Two shafts on one line carry a rover's wheels, and each runs in an outer bearing in the body's side and an inner one in a central gear case. This part ties sides and case together so that all four bearings stay in line. Measure from the middle of the body, with heights from the shaft line.

The floor lies at -28 and the case's foot at -21.65. The case takes M3 screws at (±40, ±16.5) and 3 mm dowels at (±36, 0). The sides' inner faces stand at x = ±84.5; at height -24.8, M3 screws at y = ±28 and 3 mm dowels at y = ±15 come in through them and reach 7.5 mm past those faces. Cable mounts 13 mm square sit on the floor at (±60, 0). Each end of the case presses down with up to 360 N. Low mass is wanted. Two are needed a year.

Alignment comes from dowels, since screws in clearance holes would let the bearings shift. All dowel holes therefore belong in one piece: two upright ones for the case and two in each end for the sides. It is milled from 6061, with the seating face, ends and case holes cut in one set-up.

The plate is 6.35 mm thick and fills the gap between floor and case. It measures 169 x 66 mm. Three windows leave bars 10 mm wide along both edges; the outer two also make room for the cable mounts.

The case's push bends the plate with 360 x 44.5 = 16,000 N mm. Two 10 x 6.35 bars have a section modulus of 134 mm³, so the stress is about 120 MPa even if the case adds no stiffness, under half of the alloy's yield strength. Window corners are rounded 7 mm, which suits a stout cutter.

CAD program (CadQuery, mm):

```python
"""Cradle. Dowelled to the gear case and to both sides of the body, it keeps the four shaft bearings in line.
Its underside is at z = 0 here and lies on the floor, at height -28 from the shaft line."""

import cadquery as cq

PITCH = {3: 0.5, 4: 0.7, 5: 0.8}
M3_LOOSE = 3.6
PRESS = 0.02
DOWEL_D = 3  # ISO 2338 m6
CASE_SCREWS = [(x * 40, y * 16.5) for x in (1, -1) for y in (1, -1)]
CASE_DOWEL_X = 36
FRAME_DOWEL_Y = 15
CRADLE_T, CRADLE_W, CRADLE_Y = 6.35, 10, 28
HALF_W = 94
RAIL = 9.525
MOUNT_X = 60

CRADLE_L = 2 * (HALF_W - RAIL)
CASE_DOWELS = [(side * CASE_DOWEL_X, 0) for side in (1, -1)]
CRADLE_WINDOWS = [(-MOUNT_X, 28), (0, 44), (MOUNT_X, 28)]
TIGHT_D = DOWEL_D - PRESS
SINK_D = DOWEL_D + 0.6


def rounded_plate(length, width, radius):
    return cq.Workplane("XY").box(length, width, CRADLE_T, centered=(True, True, False)).edges("|Z").fillet(radius)


def end_holes(half_section, y):
    """Four holes into the ends, at y and -y, turned from the depth and radius of each corner."""
    return (
        cq.Workplane("XY")
        .polyline(half_section)
        .close()
        .revolve(360, (0, 0, 0), (1, 0, 0))
        .translate((-CRADLE_L / 2, y, CRADLE_T / 2))
        .mirror("XZ", union=True)
        .mirror("YZ", union=True)
    )


def tapped(thread, size=3):
    d, depth = size - PITCH[size], thread + 3 * PITCH[size]
    return [(0, 0), (0, size / 2), (thread, size / 2), (thread, d / 2), (depth, d / 2), (depth + 0.3 * d, 0)]


def dowel_hole(depth):
    d = TIGHT_D
    return [(0, 0), (0, SINK_D / 2), ((SINK_D - d) / 2, d / 2), (depth, d / 2), (depth + 0.3 * d, 0)]


cradle = rounded_plate(CRADLE_L, 2 * CRADLE_Y + CRADLE_W, 1)
for x, length in CRADLE_WINDOWS:
    cradle = cradle.cut(rounded_plate(length, 2 * CRADLE_Y - CRADLE_W, 7).translate((x, 0, 0)))

cradle = (
    cradle.faces(">Z")
    .workplane(origin=(0, 0, CRADLE_T))
    .pushPoints(CASE_SCREWS)
    .hole(M3_LOOSE)
    .faces(">Z")
    .workplane(origin=(0, 0, CRADLE_T))
    .pushPoints(CASE_DOWELS)
    .cskHole(TIGHT_D, SINK_D, 90)
    .cut(end_holes(tapped(8.5), CRADLE_Y))
    .cut(end_holes(dowel_hole(8), FRAME_DOWEL_Y))
)

result = cradle
```
